A mower's blade has to be driven from the end of the motor's shaft.

- Shaft: 17 mm, pointing down. Datum: the face of the pulley above, on which this part bears.
- Key: 5 mm wide, standing 2 mm out of the shaft, reaching 19 mm below the datum. The shaft ends at 41 mm.
- Blade: its top face lies 50 mm below the datum. It is 3 mm thick, 50 mm wide and flat to 57 mm from the axis, with a 10.2 mm centre hole and two 8.3 mm holes 30 mm either side.
- An M10 bolt from below, screwed into the shaft's end (tapped 20 mm deep), clamps the blade against this part.
- Running torque 5.7 N m; reckon with twice that, and shocks from stones and roots. 3,000 rpm.
- Wet grass and grit.
- 50,000 a year.

Friction under one bolt is not a safe drive for a blade that hits roots, so torque passes by shape: key to hub, then two lugs to blade. At 11.4 N m each lug takes 11.4/0.06 = 190 N, about 4 MPa of shear. The key's side sees 1,340 N on 19 x 2 mm, or 35 MPa. Both leave a wide reserve for shocks.

The part is pressed, sintered, sized and blackened. Hub, flange and lugs all lie along the pressing axis, and the keyed bore comes out of the die without broaching.

The hub is 32 mm across and 50 mm long, from pulley to blade. The flange, 84 x 40 x 8 mm, backs the blade and ends about 15 mm before its first bend. The lugs are 8 mm at the root, tapered, and 2.5 mm high. They stay below the blade's 3 mm, so they end 0.5 mm inside its holes and don't stand out beneath for stones to strike.

CAD program (CadQuery, mm):

```python
"""Blade carrier, z up. The datum, the pulley's face, is at z = 95; the blade's top face is at z = 45."""

import cadquery as cq

SIDES = (-1, 1)  # of the axis, along x
SHAFT_D = 17
KEY_W = 5
PULLEY_Z = (95, 136)
CARRIER_Z = 45
LUG_X = 30

KEYWAY_W, KEYWAY_TO = KEY_W + 0.05, SHAFT_D / 2 + 2.3
HEIGHT = PULLEY_Z[0] - CARRIER_Z

base = cq.Workplane("XY", origin=(0, 0, CARRIER_Z))

keyed_bore = (
    base.circle(SHAFT_D / 2).extrude(HEIGHT)
    .union(base.rect(KEYWAY_TO, KEYWAY_W, centered=(False, True)).extrude(HEIGHT))
)

pegs = (
    base.workplane(invert=True)
    .pushPoints([(s * LUG_X, 0) for s in SIDES])
    .circle(8 / 2)
    .extrude(2.5, taper=8)
)

carrier = (
    base.rect(2 * (LUG_X + 12), 40).extrude(8)
    .edges("|Z").fillet(12)
    .union(base.circle(32 / 2).extrude(HEIGHT))
    .union(pegs)
    .cut(keyed_bore)
)

result = carrier
```
